This part carries an analyser's cuvette rail, its feed drive and a circuit board as one removable unit.

Datum: front left support; x right, y back.
- Supports, M4 threads from below: (0, 0), (258, 0), (0, 71), (258, 71).
- Rail: M4 screws from below at (17, 19) and (157, 19).
- Sprocket spindle at (212, 45): housing 34 across passes through, with M3 screws on radius 21 at 0°, 120° and 240°.
- Optical switch: M3 at (266.5, 39.5) and (266.5, 50.5).
- Motor underneath at (159.5, 45): 22 pilot, M3 on a 31 square, movable 1 mm either way along x for belt tension.
- Board: M3 at (64 ± 49, 57 ± 17).
- Sensing coils above the plate, under the rail: a round-ended opening of 60 × 24 below them, long side along x, centred at (104, 19).
- Clear space from y -10 to 84, and on the right up to x 270.7, where the waste bin's guard stands.
- Load 2.3 kg; sag under 0.5 mm, as a needle doses at fixed height.
- 400 a year.

Every interface is on one level, so a flat plate of aluminium 6061-T6 does it. Laser cutting makes the outline, clearance holes and motor slots in one pass, and only the M3 holes are tapped afterwards.

The plate is 278 × 89 mm, just enough to surround the supports and the optical switch within the clear depth. Its 4 mm thickness gives eight turns of M3 thread, so housing, switch and board need no nuts underneath.

Stiffness is checked at the spindle hole, where about 54 mm of width remains. Using that width along the whole 258 mm span, with 23 N in the middle, the sag is about 0.4 mm. The rail bolted on top will reduce it.

The motor's pilot hole and four screw holes are lengthened by 2 mm or more along x, so the belt can be tightened.

The model, in CadQuery:

```python
"""Rail deck. The brief's datum, the front left support, lies at (-112, 81) here; z = 0 is the plate's top."""

import cadquery as cq
from math import cos, pi, radians, sin

REACH = 100
MOTOR_FIX = [(x, y) for x in (-15.5, 15.5) for y in (-15.5, 15.5)]
FEED_CENTRES = 52.5
FORK_R, FORK_FIX = 36, [(-5.5, 18.5), (5.5, 18.5)]
CUVETTE_PITCH = 5
SPROCKET_TEETH = 25
SPROCKET_R = CUVETTE_PITCH * SPROCKET_TEETH / (2 * pi)
RAIL_DECK_T = 4
FEED_AT = (100, REACH + 6.1 + SPROCKET_R)
DECK_POSTS = [(-112, 81), (-112, 152), (146, 81), (146, 152)]
RAIL_FIX = (-95, 45)
BOARD_EDGE = 5
MEASURING_BOARD = (108, 44)
MEASURING_AT = (-48, 138)


def polar(r, angle):
    return r * cos(radians(angle)), r * sin(radians(angle))


def ring_of(r, count, start=0):
    return [polar(r, start + 360 * k / count) for k in range(count)]


def shifted(spots, by):
    return [(u + by[0], v + by[1]) for u, v in spots]


def board_holes(size):
    return [(i * (size[0] / 2 - BOARD_EDGE), j * (size[1] / 2 - BOARD_EDGE)) for i in (-1, 1) for j in (-1, 1)]


HOUSING_FIX = ring_of(21, 3, 90)


def motor_holes(body, at):
    """The pilot's hole and four slots along which the belt is tightened."""
    return (
        body.pushPoints([at]).slot2D(25, 22.5).cutThruAll()
        .pushPoints(shifted(MOTOR_FIX, at)).slot2D(5.4, 3.4).cutThruAll()
    )


FEED_MOTOR = (FEED_AT[0] - FEED_CENTRES, FEED_AT[1])

deck = (
    cq.Workplane("XY")
    .box(158 + 120, 162 - 73, RAIL_DECK_T, centered=False)
    .translate((-120, 73, -RAIL_DECK_T))
    .edges("|Z").fillet(4)
    .faces(">Z").workplane(origin=(0, 0, 0))
    .pushPoints([FEED_AT]).hole(34.3)
    .pushPoints(shifted([(y, -x) for x, y in HOUSING_FIX + shifted(FORK_FIX, (0, FORK_R))], FEED_AT)).hole(3)
    .pushPoints(shifted(board_holes(MEASURING_BOARD), MEASURING_AT)).hole(3)
)
deck = motor_holes(deck, FEED_MOTOR)
deck = (
    deck.pushPoints(DECK_POSTS + [(x, REACH) for x in RAIL_FIX]).hole(4.5)
    .pushPoints([(-8, REACH)]).slot2D(60, 24).cutThruAll()
)

result = deck
```
